This cover encloses a hoist's gear case and 230 V electrics and carries one side of the chain bag. IP54, outdoors, knocked about on sites. Anything conductive must be earthed through its screws.

Coordinates: y rearward and z up from the main axis; depth from the body's side face.
- Body: y ±84, z -85 to 84, upper corners of 8 mm radius; between y ±45 a lug for the hanger rises to z 96; four M5 screws at y ±74, z 71.5 and -74.5, each on a pad 1 mm high; foam gasket between.
- Contents: gear case to y -69 and z 62 near the body; capacitor to a depth of 165.5.
- Hanger above: ears of 11 mm radius about y ±24, z 81; the plate between them from z 77.
- Bag: its side plate bolts on at depth 53.5, with M5 screws at y 0 and 60, z -78. Full bag: 5.8 kg, shared by two covers.

5,000 a year. The same tooling should make 5,000 motor covers, for contents 165.1 deep and without a gasket. These are turned half round about the vertical, so their bag screws fall at y 0 and -60.

One form for both sides means 10,000 castings a year, which pays for a die. A380 aluminium fills a 2.6 mm wall, takes site knocks and can be earthed through bare screw seats. The rest is powder-coated.

The cover is a box 171 mm long, drafted 1.25 degrees to leave the die. With the 1 mm gap at the gasket, the capacitor has 3.9 mm to the end wall; a motor would have 3.3 mm.

The flange is 2.5 mm thick and carries the sealing face round the box. It is cut away at the top for the hanger. Small gussets stiffen its corners beside the screws, where it is pulled down onto the pads.

Three bosses run 52.5 mm out under the box, at y -60, 0 and 60. Each side uses two; the third makes the form work when turned round. A full bag puts 5.8 x 9.81 / 2 = 28 N on them. They are cored as tubes, since solid ones would be thick lumps that shrink and leave pores. Ribs tie them to the box, and each has 13 mm of M5 thread at its end.

The part in CadQuery (millimetres):

```python
"""Gear cover.

x is the brief's y (rearward) and y the brief's z (up); z is the depth from the flange's face, which stands 1 mm off the body's side face.
"""

import math
import cadquery as cq

BLEND = 1.2
BODY_Y = 84
BODY_TOP = 84
BODY_BOTTOM = -85
BODY_R = 8
LUG_Y = 45
COVER_SCREWS = [(y, z) for y in (-74, 74) for z in (-74.5, 71.5)]
COVER_L, COVER_Y, COVER_Z, COVER_DRAFT = 171, 73.5, 67, 1.25
COVER_WALL, FLANGE, FLANGE_ROOT, FLANGE_RIM = 2.6, 2.5, 1, 1.8
COVER_CHAMFER, END_CHAMFER, COVER_R = 14, 10, 3.5
RIDGE_FOOT, RIDGE_TOP, RIDGE_H, RIDGE_L, RIDGE_R = 16.5, 10, 4.5, 153, 2
KEEL_Z, KEEL_L, KEEL_R, KEEL_ROOT, KEEL_RISE = -76, 29, 1.5, 1.3, 3.5  # next to the flange the lower corners run down to the outer bosses
GUSSET_TOE, GUSSET_H, GUSSET_T, GUSSET_ROOT = (79, 66), 9, 1.8, 0.7
BOSS_Y, BOSS_Z, BOSS_D, BOSS_L, BOSS_RIB, BOSS_DRAFT = (-60, 0, 60), -78, 10.5, 52.5, 3, 0.65
BAG_BOSSES, BOSS_CORE, BOSS_THREAD = [(y, BOSS_Z) for y in BOSS_Y], 7.5, 13
END_PANEL = (90, 76, 8, 0.7)  # width, height, corner, depth
CLEARANCE = {2.5: 2.9, 4: 4.5, 5: 5.5, 6: 6.6, 8: 8.4}


def slope(degrees):
    return math.tan(math.radians(degrees))


def post(places, d, root, tip, draft):
    """Bosses or cores along z, d across at the root and narrower at the tip by their draft."""
    length = abs(tip - root)
    return cq.Workplane().newObject([
        cq.Solid.makeCone(d / 2, d / 2 - length * slope(draft), length, cq.Vector(x, y, root), cq.Vector(0, 0, tip - root))
        for x, y in places
    ])


def blend(body, z, radius):
    """Rounds the roots of the walls, ribs and bosses that stand on the floor at z."""
    floor = body.faces("|Z").filter(lambda f: abs(f.Center().z - z) < 0.001).edges().vals()
    standing = body.faces().filter(lambda f: f.Center().z > z + 0.01).edges().vals()
    roots = [edge for edge in floor if any(edge.isSame(other) for other in standing)]
    return body.newObject(roots).fillet(radius)


def joined(radius, body, *parts):
    """Joins parts to a body and rounds the edges at which they meet."""
    whole = body
    for part in parts:
        whole = whole.union(part)
    known = cq.Compound.makeCompound([edge for part in (body, *parts) for edge in part.edges().vals()])

    def is_seam(edge):
        middle = edge.positionAt(0.5)
        return middle.z > 1 and known.distance(cq.Vertex.makeVertex(*middle.toTuple())) > 0.001

    return whole.edges().filter(is_seam).fillet(radius)


def between(*outlines):
    """Joins outlines at their heights by straight walls."""
    return cq.Workplane(obj=cq.Solid.makeLoft(list(outlines), True))


def polygon(points, z):
    return cq.Wire.makePolygon([cq.Vector(x, y, z) for x, y in points], close=True)


def octagon(width, height, corner, z):
    x, y = width / 2, height / 2
    return polygon([
        (x, corner - y), (x, y - corner), (x - corner, y), (corner - x, y),
        (-x, y - corner), (-x, corner - y), (corner - x, -y), (x - corner, -y),
    ], z)


def cover_section(z, inset, level):
    """The covers' outline at z from the flange's face, inset all round and drawn at a level."""
    shrink = inset + z * slope(COVER_DRAFT)
    return octagon(2 * (COVER_Y - shrink), 2 * (COVER_Z - shrink), COVER_CHAMFER - inset * (2 - math.sqrt(2)), level)


def cover_flange():
    draft = 0.6
    lean = FLANGE * slope(draft)

    def trapezoid(foot, low, top, high, growth):
        """Foot and top are half its width, at low and high; it grows all round, by growth, towards the flange's upper face."""
        run = (top - foot) / (high - low)
        levels = []
        for z, grow in ((0, 0), (FLANGE, growth)):
            y0, y1 = low - grow, high + grow
            x0, x1 = [foot + run * (y - low) + grow * math.hypot(1, run) for y in (y0, y1)]
            levels.append(polygon([(-x0, y0), (x0, y0), (x1, y1), (-x1, y1)], z))
        return between(*levels)

    def rounded(plate, radius, chosen):
        """Rounds the chosen upright edges."""
        return plate.edges().filter(
            lambda e: 0.1 < e.Center().z < FLANGE - 0.1 and chosen(abs(e.Center().x), e.Center().y)
        ).fillet(radius)

    outline = (
        cq.Sketch()
        .rect(2 * BODY_Y - 2, BODY_TOP - BODY_BOTTOM - 1.5)
        .vertices(">Y").fillet(BODY_R).reset()
        .vertices("<Y").fillet(2).reset()
    )
    plate = (
        cq.Workplane("XY", origin=(0, (BODY_TOP + BODY_BOTTOM) / 2, 0))
        .placeSketch(outline)
        .extrude(FLANGE, taper=draft)
        .cut(trapezoid(LUG_Y - 9, COVER_Z + 2, LUG_Y + 1.5, BODY_TOP, lean))  # clears the hanger's legs
        .cut(trapezoid(BODY_Y - 13, BODY_BOTTOM, BODY_Y - 15, BODY_BOTTOM + 2, lean))
    )
    plate = rounded(plate, 2, lambda x, y: y > 0 and LUG_Y - 10 < x < LUG_Y + 2)
    foot, top, base = RIDGE_FOOT + FLANGE_RIM / 3, RIDGE_TOP + FLANGE_RIM / 3, COVER_Z + FLANGE_RIM
    plate = (
        plate
        .union(trapezoid(foot, base, top, base + RIDGE_H, -lean))  # the sealing face runs round the ridge
        .union(post(BAG_BOSSES, BOSS_D + 2 * FLANGE_RIM, 0, FLANGE, draft))
    )
    return rounded(plate, BLEND, lambda x, y: x < (BODY_Y - 13 if y < 0 else RIDGE_FOOT + 3))


def cover_box(wall):
    """A cover's chamfered box or, less its wall, the room in it."""
    start, bevel, shoulder = -1 if wall else 0, wall * slope(22.5), COVER_L - END_CHAMFER
    box = between(
        cover_section(start, wall, start),
        cover_section(shoulder, wall, shoulder - bevel),
        cover_section(shoulder, END_CHAMFER + bevel, COVER_L - wall),
    )
    return box.edges().filter(lambda e: e.Center().z > 1).fillet(BLEND if wall else COVER_R)


def cover_ridge(wall):
    start, bevel, lean, run = -1 if wall else 0, wall * slope(22.5), slope(COVER_DRAFT), (RIDGE_FOOT - RIDGE_TOP) / RIDGE_H
    levels = [(-1, RIDGE_FOOT + run, RIDGE_L + run), (RIDGE_H, RIDGE_TOP, RIDGE_L - RIDGE_FOOT + RIDGE_TOP)]
    ridge = between(*[
        cq.Wire.makePolygon(
            [cq.Vector(side * (half - bevel), COVER_Z - wall + up - z * lean, z)
             for side, z in ((-1, start), (1, start), (1, end - bevel), (-1, end - bevel))],
            close=True,
        )
        for up, half, end in levels
    ])
    return ridge.edges().filter(
        lambda e: e.Center().z > 1 and e.Center().y + e.Center().z * lean > COVER_Z - wall
    ).fillet(BLEND if wall else RIDGE_R)


def cover_keel(wall):
    """A vee above an outer boss, whose end rises at 45 degrees."""
    start, top, half = -1 if wall else 0, COVER_CHAMFER - COVER_Z, COVER_Y - BOSS_Y[-1] - 0.8
    half -= wall * 2 * slope(30)
    vee = polygon([(BOSS_Y[-1], KEEL_Z + 2 * wall), (BOSS_Y[-1] + half, top), (BOSS_Y[-1] - half, top)], start)
    prism = cq.Solid.extrudeLinear(vee, [], cq.Vector(0, 2 * KEEL_L * slope(KEEL_RISE), 2 * KEEL_L))
    beyond = (
        cq.Workplane(cq.Plane((0, KEEL_Z, KEEL_L), (1, 0, 0), (0, -1, 1)))
        .workplane(offset=-wall)
        .rect(400, 400)
        .extrude(100)
    )
    keel = (
        cq.Workplane(obj=prism)
        .cut(beyond)
        .edges().filter(lambda e: e.Center().z > 1 and e.Center().y < top - 1)
        .fillet(BLEND if wall else KEEL_R)
    )
    if not wall:
        keel = keel.cut(cq.Workplane("XZ", origin=(0, top, 0)).rect(400, 400).extrude(-50))
    return keel


def cover_room():
    keel = cover_keel(COVER_WALL)
    return cover_box(COVER_WALL).union(cover_ridge(COVER_WALL)).union(keel).union(keel.mirror("YZ"))


def bag_boss():
    """A tube on a rib, under the cover's box."""
    root = COVER_CHAMFER / 2 - COVER_Z - BOSS_Z

    def section(z):
        lean, grow = z * slope(BOSS_DRAFT), (BOSS_L - z) * slope(BOSS_DRAFT)
        tube, half, hollow = BOSS_D / 2 + grow, BOSS_RIB / 2 + grow, BLEND + lean
        # centre of the hollow between the rib and the tube
        x = half + hollow
        y = math.sqrt((tube + hollow) ** 2 - x**2)
        turn = math.atan2(y, x) / 2
        mid_x, mid_y = x - hollow * math.cos(turn), y - hollow * math.sin(turn)
        end_x, end_y = x * tube / (tube + hollow), y * tube / (tube + hollow)
        return (
            cq.Workplane("XY", origin=(0, 0, z))
            .moveTo(half, root - lean)
            .lineTo(half, y)
            .threePointArc((mid_x, mid_y), (end_x, end_y))
            .threePointArc((0, -tube), (-end_x, end_y))
            .threePointArc((-mid_x, mid_y), (-half, y))
            .lineTo(-half, root - lean)
            .close()
            .val()
        )

    boss = between(section(0), section(BOSS_L))
    return boss.edges(">Z").filter(lambda e: e.Center().y < root - 1).fillet(0.8)


def cover_gusset():
    """Stiffens a corner of the flange, beside its screw."""
    root, toe = cq.Vector(COVER_Y - 3, COVER_Z - COVER_CHAMFER, FLANGE), cq.Vector(*GUSSET_TOE, FLANGE)
    run = toe - root
    upright = cq.Plane((root + toe) * 0.5, run, run.cross(cq.Vector(0, 0, 1)))
    brace = cq.Workplane(upright).wedge(
        run.Length, GUSSET_H, GUSSET_T, 0, 0.25, 0.5, GUSSET_T - 0.25, centered=(True, False, True)
    )
    foot = (
        cq.Workplane(upright)
        .box(run.Length + GUSSET_T, FLANGE / 2, 2 * GUSSET_T, centered=(True, False, True))
        .translate((0, 0, -FLANGE / 2))
    )
    return blend(foot.union(brace), FLANGE, GUSSET_ROOT)


def cover_casting():
    boss, gusset = bag_boss(), cover_gusset()
    outer_boss = joined(KEEL_ROOT, cover_keel(0), boss.translate((*BAG_BOSSES[-1], 0)))
    cover = joined(RIDGE_R, cover_box(0), cover_ridge(0))
    cover = joined(BLEND, cover, outer_boss, outer_boss.mirror("YZ"), boss.translate((0, BOSS_Z, 0)))
    cover = blend(cover.union(cover_flange()), FLANGE, FLANGE_ROOT)
    for turn in (0, 180):
        for brace in (gusset, gusset.mirror("YZ")):
            cover = cover.union(brace.rotate((0, 0, 0), (0, 0, 1), turn))
    width, height, corner, depth = END_PANEL
    return (
        cover
        .cut(cover_room())
        .cut(between(octagon(width - 1, height - 1, corner, COVER_L - depth), octagon(width, height, corner, COVER_L)))
        .cut(post(COVER_SCREWS, CLEARANCE[5] + 0.5, FLANGE, 0, 5))
        .cut(post(BAG_BOSSES, BOSS_CORE, 0, BOSS_L - BOSS_THREAD, 1.5))
    )


def make_gear_cover():
    threads = (
        cq.Workplane("XY", origin=(0, 0, BOSS_L - BOSS_THREAD))
        .pushPoints(BAG_BOSSES)
        .circle(5 / 2)
        .extrude(BOSS_THREAD)
    )  # M5
    return cover_casting().cut(threads)


result = make_gear_cover()
```
